The rear of a robot's forearm holds a grease-filled gear room, 172 × 82 mm, that needs a cover which also carries two servo motors. From the room's centre the motors' axes lie 54 mm to either side, each motor 80 mm square with a 70 mm spigot, four M6 screws on a 90 mm circle at 45° and a 56 mm pinion already on its shaft, meshing at module 2 with 0.24 mm backlash; the forearm's flat face, 194 × 130 mm, has six M6 threads at 0 and ±72 mm across, ±50 mm up, and two 6 mm pins 25 mm off centre in opposite rows (seen from behind, a round one at the upper right and a diamond one at the lower left). A fixed 12 mm cable tube is held in the middle; 40 covers a year.

The cover sets the distance between pinions and wheels, so accuracy matters more than strength. I mill it from 6061-T6 in one clamping for bores and pin holes: an error of 0.05 mm in centre distance changes the backlash by 0.036 mm, which 0.24 can bear.

Both 70 mm bores go right through. They centre the motors, and a motor can be drawn with its 56 mm pinion still on.

The plate is 190 × 116 mm, just wider than the two motors, and leaves 6 mm of metal outside each bore. At 12 mm thick it gives the motor screws full threads.

Six screws press it on the grease joint, and two reamed holes fit the pins. The centre hole is 12.1 mm, for gluing the tube in. M8 threads above and below let grease in and out.

The part in FreeCAD (millimetres):

```python
"""Gear cover."""

import math
import FreeCAD as App
import Part
from FreeCAD import Vector

LEAD_IN = 0.5  # chamfer at the mouth of a bored seat


def both(v, about=0):
    return (about - v, about + v)


def ring(at, circle, count, start=0):
    angles = [math.radians(start + 360 * k / count) for k in range(count)]
    return [(at[0] + circle / 2 * math.cos(a), at[1] + circle / 2 * math.sin(a)) for a in angles]


WRIST_MOTOR_PILOT = 70
WRIST_MOTOR_CIRCLE = 90
WRIST_MOTOR_SCREW = 6

GEAR_MODULE = 2
COVER_T = 12
COVER_BOLTS = [(y, z) for y in (-72, 0, 72) for z in both(50)]
COVER_PINS = [(-25, 50), (25, -50)]
WHEEL_TEETH = 28
SPUR_TEETH = 26
WRIST_MOTOR_Y = GEAR_MODULE * (WHEEL_TEETH + SPUR_TEETH) / 2
COVER_LENGTH, COVER_WIDTH, COVER_CORNER = 190, 116, 24
COVER_BORES = [(y, 0) for y in both(WRIST_MOTOR_Y)]
# points, diameter
COVER_HOLES = [(COVER_BOLTS, 6.6),
               ([(-y, z) for y, z in COVER_PINS], 6),
               ([(0, 0)], 12.1),
               ([p for b in COVER_BORES for p in ring(b, WRIST_MOTOR_CIRCLE, 4, 45)], WRIST_MOTOR_SCREW)]
COVER_FILLER = ([(0, y) for y in both(28)], 8)  # grease in and out


def drill(shape, *patterns):
    """Cuts through holes (points, diameter) in the plate."""
    tools = [Part.makeCylinder(d / 2, COVER_T + 2, Vector(x, y, -1)) for points, d in patterns for x, y in points]
    return shape.cut(tools)


def bore(shape, points, d):
    """Cuts through bores with a lead-in at the top face."""
    shape = drill(shape, (points, d))
    mouths = [Part.makeCone(d / 2, d / 2 + LEAD_IN, LEAD_IN, Vector(x, y, COVER_T - LEAD_IN)) for x, y in points]
    return shape.cut(mouths)


cover = Part.makeBox(COVER_LENGTH, COVER_WIDTH, COVER_T, Vector(-COVER_LENGTH / 2, -COVER_WIDTH / 2, 0))
corners = [e for e in cover.Edges if abs(e.CenterOfMass.z - COVER_T / 2) < 1e-6]
cover = cover.makeFillet(COVER_CORNER, corners)
cover = bore(cover, COVER_BORES, WRIST_MOTOR_PILOT)
cover = drill(cover, *COVER_HOLES, COVER_FILLER)

result = cover.removeSplitter()
Part.show(result)
```
